The end of a small motor, 36 mm across, stands 8 mm out of a square opening, 47 mm wide, in the top of a robot's wrist. It needs a lid that keeps out dust and water, sealed by a gasket 0.85 mm thick when squeezed. Two M3 threads lie 29 mm before and behind the opening's centre. The wrist swings about an axis 62 mm below this top face, between the prongs of a fork, and everything on it must stay within 90 mm of that axis. The lid faces away from the weld; 300 a year are wanted.

At 300 a year a mould would cost more than it saves, so the lid is milled from plate. Black acetal cuts cleanly, takes a knock without denting and weighs little at the end of the arm. It would not stand direct spatter, but here it faces away from the weld.

The hood is 46 mm square and 15 mm high with 2 mm walls. Its pocket is 42 mm wide and 13 deep, which leaves 3 mm round the motor and nearly 6 above it, gasket included. The top corner passes 81 mm from the swing axis, inside the 90 allowed.

A foot, 3 mm thick, spreads the clamping of only two screws over the gasket. It measures 56 by 67 mm, so it covers the opening's edge and carries the two 3.4 mm holes. The upper edge is chamfered by 1 mm.

CAD program (CadQuery, mm):

```python
"""Twist cap: the lid over the motor's end. The foot's underside lies on z = 0, which is 0.85 above the wrist's top face, on the squeezed gasket."""

import cadquery as cq

CLEARANCE = {3: 3.4, 4: 4.5, 5: 5.5, 6: 6.6, 8: 9, 10: 11, 16: 18}
CAP_HALF, CAP_HEIGHT, CAP_WALL, CAP_EDGE, CAP_FOOT, CAP_EARS = 23, 15, 2, 1, 3, 29


def block(width, length, height, radius):
    """A block standing on z = 0, with rounded upright edges."""
    return cq.Workplane("XY").rect(width, length).extrude(height).edges("|Z").fillet(radius)


foot = block(2 * (CAP_HALF + 5), 2 * (CAP_EARS + 4.5), CAP_FOOT, 6)
cover = block(2 * CAP_HALF, 2 * CAP_HALF, CAP_HEIGHT, 4).faces(">Z").edges().chamfer(CAP_EDGE)
pocket = block(2 * (CAP_HALF - CAP_WALL), 2 * (CAP_HALF - CAP_WALL), CAP_HEIGHT - CAP_WALL, 3.5)

cap = (
    foot.union(cover)
    .cut(pocket)
    .faces("<Z")
    .workplane(origin=(0, 0, 0))
    .pushPoints([(0, s * CAP_EARS) for s in (1, -1)])
    .hole(CLEARANCE[3], CAP_FOOT)
)

result = cap
```
